A survey drone is pushed by a motor at the very back of its body. This part closes the body there and carries the motor's mount.

Datum: centre line at the rear face, x ahead, z above ground.
1. Rear face at x 0, 78 mm wide and about 38 mm high. From its sides the body widens in flat facets toward y ±77 at x 34.
2. The body ahead meets it at x 19, beyond y ±42 square to the facets, with an opening of 64.4 × 34.4 mm, corners 8.2 mm, centred at z 43. The joint is permanent.
3. Motor mount: four M3 screws at y ±28.5, z 33 and 55; shaft at z 44.
4. Cooling air passes at the shaft axis through a 15 mm hole in the mount. Three 4.6 mm plugs pass side by side at z 34.
5. Thrust up to 15 N either way, torque 0.3 N·m.
6. Outdoors, −10 to 38 °C; 120 a year.

Screw loads are small: 0.3 N·m on a 30 mm radius is 2.5 N each, and reverse thrust adds under 4 N of pull. What matters is that the threads last, so each screw gets a melted-in brass insert. The rear wall is 3 mm, and 8 mm bosses deepen it to 7.5 mm at the four 4 mm holes.

I print it in ASA standing on the rear face. That makes the motor's seat the flattest surface, and the bosses rise from it without support. The front wall does need support: it reaches up to 10 mm inward over the hollow, and the spigot stands on its inner edge. The support is pulled out through the spigot, which is 61.6 × 31.6 mm inside.

One opening serves air and leads: a 15 mm hole at the shaft runs into a slot 15 mm wide below it, so the three plugs pass together. At the front a 3.6 mm spigot with a 1.2 mm wall enters the body with 0.2 mm all round, which locates the cap while the cement sets. The rear edges along deck and belly are rounded to 2.5 mm.

The part in build123d (millimetres):

```python
"""Tail cap."""

from bisect import bisect
from functools import cache
from math import hypot
from build123d import *

SIDES = LEFT, RIGHT = 1, -1
M3_INSERT = 4
BOSS_D = 8
LEAD_IN = 0.3
INSERT_DEEP = 5.5
WALL = 1.2
ROOT_Y, TAIL_HALF, FACET_X, FIREWALL, TAIL_CORNER, TAIL_EDGE = 77, 39, 34, 3, 6, 2.5
BELLY_Z = 3  # flat land for the skid
ACROSS = (0, 0.3, 0.55, 0.75, 0.9)  # where the heights of a row stand, as parts of its half width
WIDE = ROOT_Y / ACROSS[-1]  # sections run on past the wing roots, and are cut off there
POD_ROWS = [  # x, half width, height of the widest line, five heights of the deck, five of the belly
    (-5, WIDE, 39, 62.5, 61, 55.5, 49, 44.5, 27, 27, 28.5, 32, 34.5),
    (17, WIDE, 40, 66.5, 65, 60, 52, 45.5, 17, 18, 23, 30, 34.5),
    (35, WIDE, 41, 69.5, 68, 62.5, 54, 47.5, 9, 10.5, 17, 27, 33.5),
    (60, WIDE, 42, 72.5, 71, 66, 58.5, 52, 0, 2, 10, 22, 32.5),
    (100, WIDE, 44, 76, 74.5, 70, 63.5, 57, -4, -2, 7, 19, 31),
    (136, WIDE, 44, 78, 77, 73, 66, 59.5, -4, -2, 7, 19, 30),
    (150, WIDE, 44, 83, 80.5, 74.5, 66.5, 60, -4, -2, 7, 19, 30),
    (175, WIDE, 44, 85.5, 82.5, 75, 66.5, 60, -4, -2, 7, 19, 30),
    (205, WIDE, 42, 84.5, 81, 71.5, 63, 56.5, -4, -2, 7, 19, 30.5),
    (230, WIDE, 39, 82.5, 79, 69, 57, 49, -4, -2, 7.5, 20, 31.5),
    (243, 77, 38, 81.5, 78.5, 70.5, 58.5, 48, -4, -2, 6, 17, 28),
    (258, 60, 39, 79.5, 77.5, 72.5, 64, 54, -3.5, -1.5, 4, 12, 23),
    (280, 47.5, 40, 75.5, 74, 70, 64, 55.5, 0, 1.5, 6, 13, 23),
    (305, 37.5, 40, 68, 66.5, 63.5, 59, 52.5, 9, 10.5, 14, 19, 27),
    (324, 26, 41, 59, 58, 56, 53.5, 49, 21, 22, 24.5, 28, 33),
    (334, 14, 42, 51, 50.5, 49.5, 48, 46, 32, 32.5, 34, 35.5, 38),
    (337, 4, 42, 44.5, 44.4, 44.1, 43.6, 43.1, 39.5, 39.6, 39.9, 40.4, 40.9)]
BAY_SEAM = 136
NOSE_SEAM = 228
TAIL_SEAM = [(19, 42), (1, 60)]  # square across the deck, then square to each facet
REAR_STATIONS = tuple(range(-4, BAY_SEAM + 1, 14))
NOSE_STATIONS = (NOSE_SEAM, 235, 242, 250, 258, 268, 280, 292, 304, 315, 323, 330, 334.5, 337)
TAIL_SPIGOT, TAIL_SPIGOT_Z, TAIL_SPIGOT_L = (64, 34, 8), 43, 3.6  # wide, high, corner
THRUST_Z = 44
MOUNT_EARS = (22, 57)
AIR_HOLE = 15
LEAD_DROP = 11.5
LEAD_SLOT = (5, 11)


def through(rows, x):
    """The row at x, on curves that pass through the given rows and never overshoot them."""
    k = min(max(bisect([r[0] for r in rows], x) - 1, 0), len(rows) - 2)
    h = rows[k + 1][0] - rows[k][0]
    t = (x - rows[k][0]) / h

    def slope(i, j):
        p, q = ((rows[n + 1][j] - rows[n][j]) / (rows[n + 1][0] - rows[n][0]) for n in (max(i - 1, 0), min(i, len(rows) - 2)))
        return 2 * p * q / (p + q) if p * q > 0 else 0

    return [(1 + 2 * t) * (1 - t) ** 2 * rows[k][j] + t * (1 - t) ** 2 * h * slope(k, j) + t * t * (3 - 2 * t) * rows[k + 1][j] + t * t * (t - 1) * h * slope(k + 1, j)
            for j in range(1, len(rows[0]))]


def grid(x, y, centre=0):
    return [(centre + a * x / 2, b * y / 2) for a in (-1, 1) for b in SIDES]


def outline(half):
    """A flat face, from the corners (x, y) or (x, y, radius) of its left half."""
    corners = [*half, *((p[0], -p[1], *p[2:]) for p in half[::-1])]
    face = Face(Wire.make_polygon([p[:2] for p in corners[::-1]]))
    for x, y, radius in (p for p in corners if len(p) > 2):
        face = face.fillet_2d(radius, [min(face.vertices(), key=lambda v: hypot(v.X - x, v.Y - y))])
    return face


def prism(face, z0=-10, z1=120):
    return Solid.extrude(face.moved(Pos(0, 0, z0)), (0, 0, z1 - z0))


def across(x):
    """A sketch plane across the pod, its sketch's x along the left wing and its y up."""
    return Plane.YZ.offset(x)


def seat(d, deep):
    """A bore that runs down from z = 0, with a lead-in at its mouth."""
    r = d / 2
    section = Wire.make_polygon([(0, 0, 0), (r + LEAD_IN, 0, 0), (r, 0, -LEAD_IN), (r, 0, -deep), (0, 0, -deep)])
    return Solid.revolve(Face(section), 360, Axis.Z)


def pod_points(x):
    w, mid, *z = through(POD_ROWS, x)
    half = [*zip((f * w for f in ACROSS), z), (w, mid), *zip((f * w for f in ACROSS[::-1]), z[::-1])]
    return [Vector(0, y, h) for y, h in half[::-1] + [(-y, h) for y, h in half[1:-1]]]


def pod_section(x, wall):
    """The pod's outline at x, set in by a wall that is measured square to the skin."""
    steps = (3, 2.6, 2.2, 1.9, 1.7)
    knots = [sum(((steps + steps[::-1]) * 2)[:k]) for k in range(21)]
    skin = Edge.make_spline(pod_points(x), periodic=True, parameters=knots)
    points = []
    for p, before, after in zip(pod_points(x), pod_points(x - 1), pod_points(x + 1)):
        inward = Vector(1, 0, 0).cross(skin.tangent_at(p))
        points.append(p + inward * (wall * hypot(1, (after - before).dot(inward) / 2)) + Vector(x, 0, 0))
    return Wire([Edge.make_spline(points, periodic=True, parameters=knots)])


@cache
def pod(stations, wall=0):
    """The pod through these stations, or the room that a wall leaves in it: flat at the wing roots, the belly and the tail's facets."""
    facet = lambda y: 2 * wall + (y - TAIL_HALF) * FACET_X / (ROOT_Y - TAIL_HALF)
    back, side = wall * FIREWALL / WALL, ROOT_Y - wall
    plan = outline([(back, TAIL_HALF + (back - 2 * wall) * (ROOT_Y - TAIL_HALF) / FACET_X, TAIL_CORNER - wall), (facet(side), side), (400, side)])
    body = Solid.make_loft([pod_section(x, wall) for x in stations if not wall or x < NOSE_STATIONS[-2]])
    return (body & prism(plan, BELLY_Z + wall)).solid()


def tail_edges(part):
    """Where deck and belly meet the firewall and the facets."""
    rim = [e for e in pod(REAR_STATIONS).edges() if e.geom_type != GeomType.LINE and e.bounding_box().max.X < FACET_X + 0.1 and (e @ 0 - e @ 1).normalized().X < 0.9]
    return [e for e in part.edges() if e.geom_type != GeomType.LINE and (e @ 0.5).X < FACET_X and any(r.distance_to(e @ 0.3) + r.distance_to(e @ 0.7) < 0.01 for r in rim)]


def behind_tail_seam(shift=0, glue=0):
    (x0, y0), (x1, y1) = TAIL_SEAM
    return prism(outline([(-30, 100), (x1 - 20 + shift, y1 + 20 + 0.4 * shift - glue), (x0 + shift, y0 + 0.4 * shift - glue)]))


ears = [(y, THRUST_Z + z) for z, y in grid(*MOUNT_EARS)]
with BuildPart() as cap:
    add(pod(REAR_STATIONS) & behind_tail_seam(glue=LEAD_IN))
    add(pod(REAR_STATIONS, WALL) & behind_tail_seam(-WALL, LEAD_IN), mode=Mode.SUBTRACT)
    with BuildSketch(across(TAIL_SEAM[0][0])), Locations((0, TAIL_SPIGOT_Z)):
        RectangleRounded(*TAIL_SPIGOT)
    extrude(amount=TAIL_SPIGOT_L)
    with BuildSketch(across(TAIL_SEAM[0][0] - 2 * WALL)), Locations((0, TAIL_SPIGOT_Z)):
        RectangleRounded(TAIL_SPIGOT[0] - 2 * WALL, TAIL_SPIGOT[1] - 2 * WALL, TAIL_SPIGOT[2] - WALL)
    extrude(amount=10, mode=Mode.SUBTRACT)
    with BuildSketch(across(FIREWALL - 0.5)), Locations(*ears):
        Circle(BOSS_D / 2)
    extrude(amount=INSERT_DEEP - 0.5)
    with Locations(*[Plane((0, y, z), z_dir=(-1, 0, 0)) for y, z in ears]):
        add(seat(M3_INSERT, FIREWALL + INSERT_DEEP), mode=Mode.SUBTRACT)
    with BuildSketch(across(0)):
        with Locations((0, THRUST_Z)):
            Circle(AIR_HOLE / 2)
        with Locations((0, THRUST_Z - LEAD_DROP + 1.5)):  # the motor's three plugs pass side by side
            RectangleRounded(AIR_HOLE, LEAD_SLOT[0] + 4, 2.5)
    extrude(amount=8, mode=Mode.SUBTRACT)
    fillet(tail_edges(cap.part), TAIL_EDGE)

result = cap.part
```
